A laser scanner stands on a round, upright neck, 78 mm across, that comes up through a robot's top shell, and the gap around it must be sealed against splashing water. The shell is 3 mm thick there and slopes at 12°; its hole is 82 mm across. The neck is fixed to the chassis, so shell and neck shift slightly against each other, and the neck is put in from above after the shell is on. Measured along the slope from the hole's centre at the shell's outer surface, two M3 lock nuts sit under the shell 42 mm to either side and 24 downhill. One seal is needed per robot, 60 a year.

A soft ring under the shell can follow the neck as it shifts, which a hard lip could not. It is laser-cut from 4 mm closed-cell EPDM foam, which does not soak up water, and it is bonded to the shell's underside. With 116 mm outside it has 15 to 17 mm of width beyond the shell's hole for the adhesive, but only about 3 mm between that hole and each lock nut's, so the adhesive must have no gap there.

The opening is 75 mm wide, so the 78 mm neck stretches it by 4% and the foam grips all round. Because an upright cylinder cuts a 12° slope in an oval, the opening is lengthened along the slope to 75/cos 12° = 76.7 mm. At the foam's mid-thickness, 5 mm under the outer surface, the neck's axis has moved 5 × tan 12° = 1.1 mm downhill, and the opening is shifted by that much.

Two 8 mm holes clear the lock nuts, so the ring lies flat.

CAD program (CadQuery, mm):

```python
"""Lidar collar. Foam, bonded under the sloping shell and stretched round the scanner's neck.
The face at z = 4 is bonded to the shell, whose outer surface lies at z = 7 with its hole's centre at x = y = 0; -y points downhill"""

import math
import cadquery as cq

SIDES = (1, -1)
SHELL_WALL = 3
RAMP = 12
PLATE_SCREWS = [(42, -24), (28, -72)]
COLLAR = (75, 116, 4)  # bore, outside, thickness


def cos(angle):
    return math.cos(math.radians(angle))


def tan(angle):
    return math.tan(math.radians(angle))


PLATE_HOLES = [(s * x, y) for x, y in PLATE_SCREWS for s in SIDES]

bore, outside, t = COLLAR
collar = (
    cq.Workplane("XY")
    .circle(outside / 2)
    .pushPoints([(0, -(SHELL_WALL + t / 2) * tan(RAMP))])
    .slot2D(bore / cos(RAMP), bore, 90)
    .pushPoints(PLATE_HOLES[:2])
    .circle(4)
    .extrude(t)
)

result = collar
```
